A micrometer is held by its steel bow, and warmth from the palm would lengthen the steel by almost 0.001 mm per kelvin; an insulating grip is needed on each face of the bow, so 40,000 a year. The bow is flat, 7 mm thick and 27.5 mm wide, with room for a grip 80 mm long. It has two M2 holes tapped right through, 40 mm apart and 13.5 mm from its inner edge, shared by the M2 x 4 screws of both faces, whose heads are 4 mm across and 1.6 mm high.

Plastic between palm and steel slows the heat, and ABS is cheap to mould and stands oily hands. One shape serves both faces, because it is symmetrical about its middle.

The pad covers most of the bow's width: 23.2 mm high, 58 mm long at the inner edge and 70.5 mm at the outer, with corners of 3.5 mm radius. It is 2.4 mm thick. A 1.8 mm chamfer, rounded where it meets the top, keeps the edge soft in the hand.

Each screw hole has a 5.3 mm counterbore that leaves a 1 mm floor. With that floor, an M2 x 4 screw goes 3 mm into the steel, and the screws from the two faces stay 1 mm apart in their shared hole. The counterbore is 1.4 mm deep, so the crown of the head stands 0.2 mm proud. A thicker pad would hide it but make the bow bulkier to hold.

The part in FreeCAD (millimetres):

```python
"""Pad. Its origin is the middle of its inner edge, on the face against the bow; that edge lies 1.3 mm in from the bow's inner edge.

MIDDLE, PAD_TOP and PAD_SCREWS are places on the micrometer: x from the anvil's face, y from the spindle's axis.
"""

import FreeCAD as App
import Part
from FreeCAD import Vector

MIDDLE = 37.5
PAD_TOP, PAD_H, PAD_WIDTHS, PAD_T, PAD_FLOOR = -42.3, 23.2, (58, 70.5), 2.4, 1
PAD_SCREWS = [(MIDDLE + side * 20, -54.5) for side in (-1, 1)]


def top_edges(shape):
    return max(shape.Faces, key=lambda face: face.CenterOfMass.z).Edges


(top, bottom), low = PAD_WIDTHS, -PAD_H
outline = Part.makePolygon([
    Vector(-top / 2, 0, 0),
    Vector(-bottom / 2, low, 0),
    Vector(bottom / 2, low, 0),
    Vector(top / 2, 0, 0),
    Vector(-top / 2, 0, 0),
])
pad = Part.Face(outline).extrude(Vector(0, 0, PAD_T))
pad = pad.makeFillet(3.5, [edge for edge in pad.Edges if edge.BoundBox.ZLength > PAD_T / 2])
pad = pad.makeChamfer(1.8, top_edges(pad))
pad = pad.makeFillet(1.5, top_edges(pad))

for x, y in PAD_SCREWS:
    px, py = x - MIDDLE, y - PAD_TOP
    pad = pad.cut(Part.makeCylinder(1.2, PAD_T + 2, Vector(px, py, -1)))
    pad = pad.cut(Part.makeCylinder(2.65, PAD_T, Vector(px, py, PAD_FLOOR)))

result = pad
Part.show(result)
```
